On a filling machine a carriage climbs a column and holds the upright pivot of a swinging arm between two horizontal plates 270 mm apart; this is the upper one. Taking the pivot's axis as datum, it must hold a sleeve of 49.96 mm diameter against 3.6 kN from any direction in front, while letting it slide endways so that the bearings below can be adjusted. It is welded on a back plate 160 mm wide whose guide seats lie 108 mm behind the axis, lets a 24 mm lifting screw through 71 mm behind it, and takes an M4 cable clip on its right edge 80 mm behind. Guards on the arm sweep past at 220 mm from the axis, the area is hosed, and 40 are made a year.

The plate has to bring 3.6 kN from the sleeve to the back plate. At 20 mm thick, the bore sees 3,600 / (50 x 20) = 3.6 MPa, and the edge is deep enough for the clip's M4 thread.

The bore is 50.02 mm, 0.06 more than the sleeve. The sleeve can therefore slide while the bearings are set, and the plate still holds it sideways.

The outline follows the force: a nose of 55 mm radius, which leaves 30 mm of metal round the bore, widens to the back plate's 160 mm. The farthest corner is 134 mm from the axis, clear of the guards. The lifting screw gets a 30 mm hole, 3 mm free all round.

I laser-cut it from 304 and weld it on. The pivot bore is finished only afterwards, in line with the lower plate's, because welding would pull two finished bores out of line.

The part in FreeCAD (millimetres):

```python
"""Carriage top."""

import math
import FreeCAD as App
import Part
from FreeCAD import Vector

X = Vector(1, 0, 0)
Z = Vector(0, 0, 1)
PITCH = {3: 0.5, 4: 0.7, 5: 0.8, 6: 1, 8: 1.25, 10: 1.5, 12: 1.75, 20: 2.5}
COLUMN_Y = 790
COLUMN = 150
COLUMN_FRONT = COLUMN_Y - COLUMN / 2
STRIP_T = 12
STRIP_FACE = COLUMN_FRONT - STRIP_T
GUIDE_H = 30
SCREW_Y = 636
SCREW_D = 24
CARRIAGE_T = 20
CARRIAGE_W = 160
CARRIAGE_REAR = STRIP_FACE - GUIDE_H
PIVOT_Y, NOSE_R = 565, 55
CARRIAGE_CLIP_Y = 645
SEAL_D = 50


def holes(part, d, depth, way, points):
    """Holes from each point along `way`."""
    return part.cut([Part.makeCylinder(d / 2, depth, Vector(*p), way) for p in points])


def tapped(part, d, depth, way, points, pitch=None):
    """Blind tapped holes: the thread, and the tap drill running on beyond it."""
    pitch = pitch or PITCH[d]
    part = holes(part, d, depth, way, points)
    return holes(part, round(d - pitch, 1), depth + 3 * pitch, way, points)


def plate(shape, t, *patterns):
    """Extrudes an outline and pierces it with patterns of (diameter, points)."""
    part = shape.extrude(Z * t)
    for d, points in patterns:
        part = holes(part, d, t, Z, points)
    return part


SCREW_AT = (0, SCREW_Y - PIVOT_Y)


def carriage_outline():
    """A plate that tapers from the back plate to a round nose about the pivot."""
    rear = CARRIAGE_REAR - PIVOT_Y
    slope = math.atan2(rear - 40, CARRIAGE_W / 2) - math.acos(NOSE_R / math.hypot(rear - 40, CARRIAGE_W / 2))
    half = [(NOSE_R * math.cos(slope), NOSE_R * math.sin(slope)), (CARRIAGE_W / 2, rear - 40), (CARRIAGE_W / 2, rear)]
    points = [Vector(x, y, 0) for x, y in half + [(-x, y) for x, y in half[::-1]]]
    nose = Part.Arc(points[-1], Vector(0, -NOSE_R, 0), points[0]).toShape()
    return Part.Face(Part.Wire([nose] + Part.makePolygon(points).Edges))


top = plate(carriage_outline(), CARRIAGE_T, (SEAL_D + 0.02, [(0, 0)]), (SCREW_D + 6, [SCREW_AT]))
top = tapped(top, 4, 8, -X, [(CARRIAGE_W / 2, CARRIAGE_CLIP_Y - PIVOT_Y, CARRIAGE_T / 2)])

result = top
Part.show(result)
```
